This part plugs a soft silicone finger into a gripper hub, leads air of −0.5 to +1.0 bar into it, and lets staff change the finger by hand with a quarter turn. Heights count from the hub's rim: the finger's neck, 13.3 mm inside and 16.3 mm outside, reaches 6.5 mm, with a 12.3 mm bead in its last 1.4 mm and a 5 mm wide tab above it, 6.7 mm from the axis, and a ring at 2.5 to 7.5 mm is crimped to a 15.8 mm bore; the hub has an 11 mm guide bore from 8.8 to 11 mm, seats for two opposite lugs at 11 mm (5.3 and 3.9 mm wide, 16.6 mm across) round a 12 mm bore that clears the lugs' roots, slots a quarter turn away that let the lugs in (5.6 and 4.2 mm wide, flared to 7.2 mm at the guide), and a 10 mm bore from 14.5 to 18.6 mm for an O-ring of 7.5 × 1.5 mm. It carries 30 N of pull, is rinsed daily, and 1,200 are needed a year.

Nearly every surface is round and on one axis, so I turn the part from stainless 303 in one chucking, which keeps guide, seal and barb in line. Only the lugs and a flat are milled.

From the finger's end, an 11.5 mm nose leads into a 13.1 mm stem and a 13.6 mm barb. Under the ring this leaves 1.1 mm for a 1.5 mm wall, a squeeze of 27%. The 10.6 mm recess behind the barb takes the bead and the silicone pushed aside. A 15.8 mm land stops the crimp and a 17 mm shoulder locates the ring. The flat, 6.7 mm out, meets the tab and sets the finger's direction.

Waist and plug are 0.04 mm under their bores. The lugs are 5 and 3.6 mm wide, so they enter only one way. A 7.6 mm groove squeezes the O-ring by 20%. The air bore is 5 mm through the plug, which leaves 1.3 mm under the groove, and 8.5 mm in the stem.

CAD program (OpenSCAD, mm):

```openscad
// Root insert.

$fn = 96;
eps = 0.01;

LEAD_IN = 0.3;
NECK_L = 6.5;
// clear of the throat, so that the neck can stretch
STEM_END = -1;
NOSE_D = 11.5;
NOSE_L = 1.5;
STEM_D = 13.1;
BARB_D = 13.6;
BARB_FROM = 3.2;
BARB_CREST = 3.9;
BARB_TO = 4.5;
BARB_EDGE = 0.15;
RECESS_D = 10.6;  // behind the barb; it takes the bead and the silicone that the crimp displaces
CRIMP_BORE = 15.8;
SHOULDER_D = 17;
SHOULDER_FROM = 7.5;
SHOULDER_TOP = 8;
KEY_FLAT = 6.7;
GUIDE_D = 11;
SEAL_D = 10;
GUIDE_PLAY = 0.04;
WAIST_D = GUIDE_D - GUIDE_PLAY;
PLUG_D = SEAL_D - GUIDE_PLAY;
LUG_D = 16;
LUG_FROM = 11;
LUG_TO = 13;
LUG_ROOT_R = 1.7;
LUGS = [[180, 5], [0, 3.6]];  // direction and width: unequal, so the finger's gripping side can only face inward
PLUG_TOP = 18;
PLUG_LEAD = 0.5;
AIR_BORE = 5;
STEM_BORE = 8.5;
STEM_BORE_TOP = 11.5;
GROOVE_D = 7.6;
GROOVE_FROM = 14.5;
GROOVE_W = 2;
DRILL_POINT = 118;

// From a drill's tip to its full diameter.
function drill_point(d) = d / 2 / tan(DRILL_POINT / 2);

// Revolves a profile given as [diameter, z] points.
module turned(profile) {
    rotate_extrude()
        polygon([for (p = profile) [p[0] / 2, p[1]]]);
}

// One lug from the axis outwards, with its root fillets against the waist.
module lug_outline(width) {
    root_y = width / 2 + LUG_ROOT_R;
    root_x = sqrt(pow(WAIST_D / 2 + LUG_ROOT_R, 2) - pow(root_y, 2));

    translate([0, -width / 2])
        square([LUG_D, width]);
    difference() {
        polygon([[0, 0], [root_x, -root_y], [root_x, root_y]]);
        for (side = [-1, 1])
            translate([root_x, side * root_y])
                circle(LUG_ROOT_R);
    }
}

// The bayonet's two lugs.
module lugs() {
    intersection() {
        turned([
            [0, LUG_FROM], [LUG_D, LUG_FROM], [LUG_D, LUG_TO - LEAD_IN],
            [LUG_D - 2 * LEAD_IN, LUG_TO], [0, LUG_TO]
        ]);
        translate([0, 0, LUG_FROM - eps])
            linear_extrude(LUG_TO - LUG_FROM + 2 * eps)
                for (lug = LUGS)
                    rotate(lug[0])
                        lug_outline(lug[1]);
    }
}

module bore() {
    turned([
        [0, STEM_END - eps], [STEM_BORE, STEM_END - eps], [STEM_BORE, STEM_BORE_TOP],
        [AIR_BORE, STEM_BORE_TOP + drill_point(STEM_BORE - AIR_BORE)],
        [AIR_BORE, PLUG_TOP + eps], [0, PLUG_TOP + eps]
    ]);
}

// Barbed stem for the finger's neck, land and shoulder for the clamp ring, waist, bayonet lugs and seal plug
module root_insert() {
    difference() {
        union() {
            turned([
                [0, STEM_END], [NOSE_D, STEM_END], [STEM_D, STEM_END + NOSE_L],
                [STEM_D, BARB_FROM], [BARB_D, BARB_CREST],
                [BARB_D, BARB_TO - BARB_EDGE], [BARB_D - 2 * BARB_EDGE, BARB_TO],
                [RECESS_D, BARB_TO], [RECESS_D, NECK_L],
                [CRIMP_BORE, NECK_L], [CRIMP_BORE, SHOULDER_FROM],
                [SHOULDER_D, SHOULDER_FROM], [SHOULDER_D, SHOULDER_TOP],
                [WAIST_D, SHOULDER_TOP], [WAIST_D, LUG_TO],
                [PLUG_D, LUG_TO], [PLUG_D, GROOVE_FROM],
                [GROOVE_D, GROOVE_FROM], [GROOVE_D, GROOVE_FROM + GROOVE_W],
                [PLUG_D, GROOVE_FROM + GROOVE_W], [PLUG_D, PLUG_TOP - PLUG_LEAD],
                [PLUG_D - PLUG_LEAD, PLUG_TOP], [0, PLUG_TOP]
            ]);
            lugs();
        }
        bore();
        translate([-SHOULDER_D / 2, KEY_FLAT, NECK_L - eps])
            cube([SHOULDER_D, SHOULDER_D, SHOULDER_TOP - NECK_L + 2 * eps]);
    }
}

root_insert();
```
